A pallet stacker's carriage must be caught if it overruns the top of its mast. Its flat crossbar, 20 mm thick, rises 9 mm behind the mast posts. At full lift the bar's top edge is 1,665 mm above the floor, and it may travel at most 10 mm further.

Each post has a flat rear face. Its solid web is 18 mm thick, with the outer side 274 mm from the truck's middle; inside the web is the roller track. A carriage plate passes at 211 mm from the middle. With the lift pump at its relief pressure and no load on the forks, each side is pushed up with 8.5 kN. The carriage is lowered into the posts from above, so its way must be free until then. Two per truck, 400 a year.

The carriage has to go in first, so the stop cannot be welded on. It is a block sawn from S235 flat bar, drilled for two M10 screws and powder-coated.

It is 20 mm thick, so it reaches 11 mm over the crossbar. With 30 mm of width that gives 330 mm² of contact, or 26 MPa at 8.5 kN. Its inner side is 244 mm from the truck's middle, 33 mm clear of the carriage plate. The underside sits 8 mm above the bar at full lift.

Both 11 mm holes lie 9 mm from the outer side, over the middle of the post's web, where there is depth for threads. The force acts behind the post's face and tries to pull the lower edge away. The height of 42 mm lets the screws stand 20 mm apart to resist that. The holes are symmetrical in height, so the block turned over fits the other post.

The model, in build123d:

```python
"""Mast stop."""

from functools import cache
from build123d import *

CHANNEL_T = 18
END_STOP_W = 30
END_STOP_T = 20
END_STOP_H = 42
END_SCREW_Z = (11, 31)
CLEAR = {3: 3.4, 4: 4.5, 5: 5.5, 6: 6.6, 8: 9, 10: 11, 12: 13.5}
RIGHT = (1, 0, 0)
REAR = (0, 1, 0)
UP = (0, 0, 1)
CUT = Mode.SUBTRACT


def at(point, way=UP, across=None):
    """A place: its z along way, its x along across."""
    return Location(Plane(point, across or (REAR if abs(way[0]) > 0.9 else RIGHT), way))


def outline(corners, plane=Plane.XY):
    """A sketch through corners (u, v) or (u, v, radius)."""
    with BuildSketch(plane) as sketch:
        Polygon(*[c[:2] for c in corners], align=None)
        for u, v, *radius in corners:
            if radius:
                fillet(sketch.vertices().sort_by_distance((u, v, 0))[0], radius[0])
    return sketch.sketch


def oblong(u0, u1, v0, v1, radius=0.0):
    return [(u, v, radius) if radius else (u, v) for u, v in ((u0, v0), (u1, v0), (u1, v1), (u0, v1))]


def plate(corners, thickness, plane=Plane.XY, mode=Mode.ADD):
    extrude(outline(corners, plane), thickness, dir=plane.z_dir, mode=mode)


def block(x0, x1, y0, y1, z0, z1, radius=0.0, mode=Mode.ADD):
    plate(oblong(x0, x1, y0, y1, radius), z1 - z0, Plane.XY.offset(z0), mode)


def pegs(d, points, way, length, mode=Mode.ADD):
    with Locations(*[at(p, way) for p in points]):
        Cylinder(d / 2, length, align=(Align.CENTER, Align.CENTER, Align.MIN), mode=mode)


def holes(d, points, way, depth):
    pegs(d, points, way, depth, CUT)


@cache
def make_mast_stop():
    """Catches the carriage's upper bar, and holds against the relief valve; turned over, it serves the left.

    Drawn for the right post. Its origin lies on the post's rear face, at the post's outer side and half the block's height; x to the right, y to the rear, z up."""
    with BuildPart() as p:
        block(-END_STOP_W, 0, 0, END_STOP_T, -END_STOP_H / 2, END_STOP_H / 2)
        holes(CLEAR[10], [(-CHANNEL_T / 2, 0, z - END_STOP_H / 2) for z in END_SCREW_Z], REAR, END_STOP_T)
    return p.part


result = make_mast_stop()
```
